An ultrasonic module looks out through a robot's nose, and this part holds its board from behind on two 12 mm wide rails, 60 mm apart between centres. Taking the board's centre as datum, the board is 45 x 20 mm with 2 mm screw holes at 41 x 16.5 mm; chips 1.6 mm high lie within 14 mm to each side, and a plug up to 9.5 mm above centre sticks out 12 mm to the rear. The rails' flat seats run from at least 7.8 mm below to 16 mm above centre, with pilot holes for 3 mm wood screws 3 mm above it. The module weighs under 10 g, and three carriers are needed a year.

The board should lie flat on its carrier, but its chips and plug are on that same side. So the carrier is a bridge of 5 mm plywood, open at the bottom.

It is 72 mm wide, which takes it to the rails' outer faces, and 22 mm high, within their seats. A notch 34 mm wide clears the chips and ends 10 mm above centre, just over the plug. That leaves a 5 mm strip across the top and a 19 mm leg on each rail.

Only the board's two upper holes are used. The lower ones fall beneath the carrier's edge, and two screws are enough for so light a module. The wood screws are countersunk from the rear.

Routing gives the notch its rounded corners and places all four holes from one zero. Board and rails bear on the same flat face of the carrier, so the module's aim depends only on the rails.

CAD program (build123d, mm):

```python
"""Sensor carrier."""

from build123d import *

def grid(length, width):
    """The corners of a rectangle about the origin."""
    return [(i * length / 2, j * width / 2) for i in (-1, 1) for j in (-1, 1)]


CLEAR = {2: 2.2, 2.5: 2.8, 3: 3.4, 4: 4.5, 6: 6.6}  # clearance holes
WOOD_HEAD = 6
PLY = 5
ROUTER_R = 3.1
SONAR_W = 20
SONAR_HOLES = grid(41, 16.5)
SONAR_BOLTS = [(x, y) for x, y in SONAR_HOLES if y > 0]
RAIL_X, RAIL_T = 30, 12  # the rails and carriers that aim the modules
CARRIER_LOW, CARRIER_HIGH, CARRIER_NOTCH, CARRIER_SCREW = -7, 15, 34, 3

with BuildPart() as carrier:
    with BuildSketch() as outline:
        with Locations((0, (CARRIER_LOW + CARRIER_HIGH) / 2)):
            Rectangle(2 * RAIL_X + RAIL_T, CARRIER_HIGH - CARRIER_LOW)
        with Locations((0, SONAR_W / 2)):  # room for chips and plug
            RectangleRounded(CARRIER_NOTCH, 2 * SONAR_W, ROUTER_R, align=(Align.CENTER, Align.MAX), mode=Mode.SUBTRACT)
    extrude(amount=PLY)
    with Locations(*SONAR_BOLTS):
        Hole(CLEAR[2] / 2)
    with Locations((RAIL_X, CARRIER_SCREW, PLY), (-RAIL_X, CARRIER_SCREW, PLY)):
        CounterSinkHole(CLEAR[3] / 2, WOOD_HEAD / 2, counter_sink_angle=90)

result = carrier.part
```
